At the front of a take-out robot's sliding beam, an upright plate guides the lifting arm and takes up to about 1100 N m from it. From a datum on its front face, y runs across and z up.

In front, four size 20 guide blocks, 44 wide, sit at y ±27, z −144 and 96, with M5 threads 6 deep on 32 x 36. Behind, a 15 mm nose plate, notched at its upper edge for the lower idler, covers y −125 to 115, z −194 to −74. It has M8 threads at y −86 (z −178, −132) and y 95 (z −178, −92), and 6 mm dowels at both y, z −155. Two 84 mm idlers, 36 wide, with their axes 10 mm in front of its face, stand through the plate at y −95, z ±68. M6 screws along y −59 tie their bracket and a drive bracket behind, at z −48, 48 and 88; a fourth, at −88, ends in this plate. A drag chain's end takes M5 in front at y 93 and 123, z −134. An earth lug takes an M4 behind at y 145, z −50. Buffers strike the edges at z −194 and 141. Yearly need: 300.

The guide blocks want a flat face, so this is a laser blank of ground S235, 15 mm thick, with its holes milled in afterwards.

Screw heads would be in the way on both sides. The blocks' M5 screws come from behind, where the nose plate covers the lower ones, so they are sunk and grip 6.8 mm. An M5 x 12 then enters the block by 5.2 of its 6 mm. The M8 screws come from the front, where the chain runs, and are sunk 8.5 mm.

The two dowels stand 181 mm apart. With two round holes, 6.02 mm wide, the spacing in the two plates could differ by only 0.02 mm, which plates milled apart can exceed, and this one might not go on. So only the hole at y −86 is round. The one at y 95 is a slot along y, 6.02 mm wide and 7 mm long, which allows 0.5 mm either way and still keeps the plate from turning.

The two rows of blocks leave a gap of 54 − 44 = 10 mm. Four 10 mm pins pressed in there line up both rows.

A window of 42 x 234 mm lets the idlers through with at least 2 mm beside them and 8 mm above and below. The plate stands 215 mm above the nose, so the upper M6 screws also tie it to the drive bracket, which braces it. To the side it runs out to y 155, to back the chain's end.

The part in CadQuery (millimetres):

```python
"""Head plate."""

import cadquery as cq

CLEARANCE = {3: 3.4, 4: 4.5, 5: 5.5, 6: 6.6, 8: 9, 10: 11}
COUNTERBORE = {5: 10, 6: 11, 8: 14}
BLOCK_20_HOLES = [(x, y) for x in (-18, 18) for y in (-16, 16)]
DOWEL_D = 6
PRESS = 0.02
DATUM_PIN_D = 10  # dowels that fill the gap between two rows of guide blocks, and line both up
END_LINK, LINK_HOLES = 60, (-15, 15)
HEAD_T = 15
HEAD_Y = (-125, 155)
HEAD_Z = (-194, 141)
HEAD_SLOT_RUN = 1  # the second dowel stands in a slot, which lies along the line to the first
ARM_RAIL_Y, HEAD_BLOCK_Z = 27, (-144, 96)
BELT_Y, WINDOW_W, WINDOW_H = -95, 42, 234
BRACE_Y = (-65, -53)  # the drive plate behind the head plate, and the idler plate in front of it
IDLER_Z = 68
ARM_CHAIN = (80, 35, 80, 415, 895)
ARM_CHAIN_Y = 108

# places on the plate, as (y, z)
HEAD_DOWELS = [(y, -155) for y in (-86, 95)]
HEAD_PINS = [(0, z + step) for z in HEAD_BLOCK_Z for step in (-18, 18)]
EARTH_LUG = (145, -50)
LINK_SCREWS = [(ARM_CHAIN_Y + y, 731 + END_LINK / 2 - ARM_CHAIN[4]) for y in LINK_HOLES]
HEAD_SCREWS = [(y, z) for y in (-86, 95) for z in (-178, -132 if y < 0 else -92)]
HEAD_BLOCK_SCREWS = [
    (y + across, z + up) for y in (-ARM_RAIL_Y, ARM_RAIL_Y) for z in HEAD_BLOCK_Z for up, across in BLOCK_20_HOLES]
BRACE_MID = sum(BRACE_Y) / 2
BRACE_SCREWS = [(BRACE_MID, z) for z in (20 - IDLER_Z, IDLER_Z - 20, IDLER_Z + 20)]
IDLER_PLATE_SCREW = (BRACE_MID, -IDLER_Z - 20)

# the belt passes here to the drive pulley
window = (
    cq.Workplane("YZ")
    .moveTo(BELT_Y + 1, 0)
    .rect(WINDOW_W, WINDOW_H)
    .extrude(HEAD_T)
    .edges("|X")
    .fillet(9)
)

plate = (
    cq.Workplane("YZ")
    .moveTo(sum(HEAD_Y) / 2, sum(HEAD_Z) / 2)
    .rect(HEAD_Y[1] - HEAD_Y[0], HEAD_Z[1] - HEAD_Z[0])
    .extrude(HEAD_T)
    .edges("|X")
    .fillet(3)
    .cut(window)
)

# head screws, sunk from the front
plate = (
    plate
    .pushPoints(HEAD_SCREWS).circle(CLEARANCE[8] / 2).cutThruAll()
    .pushPoints(HEAD_SCREWS).circle(COUNTERBORE[8] / 2).cutBlind(HEAD_T - 6.5)
)

# guide block screws, sunk from the rear, and the plain holes
plate = (
    plate.faces(">X").workplane(origin=(0, 0, 0))
    .pushPoints(HEAD_BLOCK_SCREWS).cboreHole(CLEARANCE[5], COUNTERBORE[5], HEAD_T - 6.8)
    .pushPoints(BRACE_SCREWS).hole(CLEARANCE[6])
    .pushPoints(HEAD_DOWELS[:1]).hole(DOWEL_D + PRESS)
    .pushPoints(HEAD_DOWELS[1:]).slot2D(HEAD_SLOT_RUN + DOWEL_D + PRESS, DOWEL_D + PRESS).cutThruAll()
    .pushPoints(HEAD_PINS).hole(DATUM_PIN_D - PRESS)
    # tapped holes
    .pushPoints([IDLER_PLATE_SCREW]).hole(6)
    .pushPoints(LINK_SCREWS).hole(5)
    .pushPoints([EARTH_LUG]).hole(4)
)

result = plate
```
